This hub carries a drone's rotor on a fixed 4 mm axle and is driven by a toothed belt. Heights z are in mm along the axis.

- Two 4 x 9 x 4 ball bearings, at z -0.5 to 3.5 and 17.9 to 21.9. A sleeve 14.4 ±0.02 long separates their inner rings; the axle nut must not load the balls.
- Belt: 2 mm pitch, 6 wide, 148 long, from z -0.75 to 5.25. The motor pulley has 18 teeth, 32.2 away; the ratio is 10 to 3.
- Blade grip: sits on a face at z 22, with an 11.00 reamed eye to centre it and two M2.5 x 8 screws, opposite each other at radius 8, through 2.5 of grip.
- A cover above z 6 has a 22.2 hole round the hub. Fixed parts reach up to z -2.7 under the belt wheel.
- 0.28 N m and 10 N of lift at 2,900 rpm.
- 200 a year; light, and true enough to balance.

Runout here shakes the whole arm, so bearing housing, belt wheel and grip seat are one piece of 6061-T6. Collar, upper bearing seat and the 10.98 mm spigot that centres the grip are turned in one chucking.

The ratio fixes 60 teeth. Their grooves are drilled into the rim, which is then milled to size. The belt pulls 0.28 / 0.0191 = 15 N.

The bearings press in from each end, in 8.99 mm seats, against a shoulder 14.4 ±0.02 mm long. It matches the sleeve, so the nut's force stays in the inner rings. The upper one passes through the spigot's 9.2 mm bore.

The 21 mm collar clears the cover by 0.6 mm all round. To save mass, a recess 4 mm deep leaves a 3.5 mm web with ten 6 mm holes, and ten 3.6 mm holes run up into the collar. They stop at z 12, below the grip's tapped holes, which are threaded for 6.5 mm.

The part in build123d (millimetres):

```python
"""Rotor hub. The bearing housing and the large pulley in one piece. Its spigot centres the grip."""

import math
from build123d import *

LEAD_IN = 0.3
BELT_PITCH = 2
PITCH_LINE = 0.254
WHEEL_TEETH = 60
PINION_TEETH = 18
GROOVE_D = 1.3
GROOVE_DEPTH = 0.76
WHEEL_D, PINION_D = (round(teeth * BELT_PITCH / math.pi - 2 * PITCH_LINE, 2) for teeth in (WHEEL_TEETH, PINION_TEETH))
WHEEL_Z = (-1.5, 6)
WHEEL_HOLES, WHEEL_HOLE_D, WHEEL_HOLE_AT = 10, 6, 14.1
WHEEL_RECESS, WHEEL_RECESS_H = (11.4, 34.4), 4
HUB_D, HUB_TOP = 21, 22
BEARING_D, BEARING_W, HUB_SHOULDER_D = 9, 4, 7.5  # 684, one from each end against the shoulder
BEARING_Z = (WHEEL_Z[0] + 1, HUB_TOP - BEARING_W - 0.1)
HUB_SEAT_D, HUB_MOUTH_D = BEARING_D - 0.01, BEARING_D + 0.2  # a light press fit
HUB_SCREW_AT, HUB_THREAD = 8, 6.5
HUB_HOLES, HUB_HOLE_D, HUB_HOLE_AT, HUB_HOLE_TOP = 10, 3.6, 7.7, 12  # for lightness
GRIP_EYE = 11
SPIGOT_H = 2
ROTOR_FIT = 0.02
CUT = Mode.SUBTRACT
ON_FLOOR = (Align.CENTER, Align.CENTER, Align.MIN)


def both(half):
    return (-half, half)


def upright(d, places, z, mode=Mode.ADD):
    """Upright bosses or holes between two heights."""
    with Locations([(x, y, min(z)) for x, y in places]):
        Cylinder(d / 2, abs(z[1] - z[0]), align=ON_FLOOR, mode=mode)


def lead_in(d, mouth, way, size=LEAD_IN):
    """The chamfer at the mouth of a bore that runs that way."""
    with Locations(Plane(mouth, z_dir=way)):
        Cone(d / 2 + size, d / 2, size, align=ON_FLOOR, mode=CUT)


def groove_circle(pulley_d):
    return pulley_d / 2 - GROOVE_DEPTH + GROOVE_D / 2


with BuildPart() as part:
    with BuildSketch(Plane.XY.offset(WHEEL_Z[0])):
        Circle(WHEEL_D / 2)
        with PolarLocations(groove_circle(WHEEL_D), WHEEL_TEETH):
            Circle(GROOVE_D / 2, mode=CUT)
        with PolarLocations(WHEEL_HOLE_AT, WHEEL_HOLES):
            Circle(WHEEL_HOLE_D / 2, mode=CUT)
    extrude(amount=WHEEL_Z[1] - WHEEL_Z[0])
    upright(HUB_D, [(0, 0)], (WHEEL_Z[1], HUB_TOP))
    chamfer(part.edges().sort_by(Axis.Z)[-1], LEAD_IN)
    upright(GRIP_EYE - ROTOR_FIT, [(0, 0)], (HUB_TOP, HUB_TOP + SPIGOT_H))
    chamfer(part.edges().sort_by(Axis.Z)[-1], LEAD_IN)
    with BuildSketch(Plane.XY.offset(WHEEL_Z[0])):
        Circle(WHEEL_RECESS[1] / 2)
        Circle(WHEEL_RECESS[0] / 2, mode=CUT)
    extrude(amount=WHEEL_RECESS_H, mode=CUT)
    with Locations((0, 0, WHEEL_Z[0])):
        with PolarLocations(HUB_HOLE_AT, HUB_HOLES):
            Cylinder(HUB_HOLE_D / 2, HUB_HOLE_TOP - WHEEL_Z[0], align=ON_FLOOR, mode=CUT)
    Hole(HUB_SHOULDER_D / 2)
    upright(HUB_SEAT_D, [(0, 0)], (WHEEL_Z[0], BEARING_Z[0] + BEARING_W), CUT)
    lead_in(HUB_SEAT_D, (0, 0, WHEEL_Z[0]), (0, 0, 1))
    upright(HUB_SEAT_D, [(0, 0)], (BEARING_Z[1], HUB_TOP), CUT)
    upright(HUB_MOUTH_D, [(0, 0)], (HUB_TOP, HUB_TOP + SPIGOT_H), CUT)
    lead_in(HUB_SEAT_D, (0, 0, HUB_TOP), (0, 0, -1), (HUB_MOUTH_D - HUB_SEAT_D) / 2)
    upright(2.5, [(0, y) for y in both(HUB_SCREW_AT)], (HUB_TOP - HUB_THREAD, HUB_TOP), CUT)
    upright(2.05, [(0, y) for y in both(HUB_SCREW_AT)], (HUB_TOP - HUB_THREAD - 1.5, HUB_TOP), CUT)

result = part.part
```
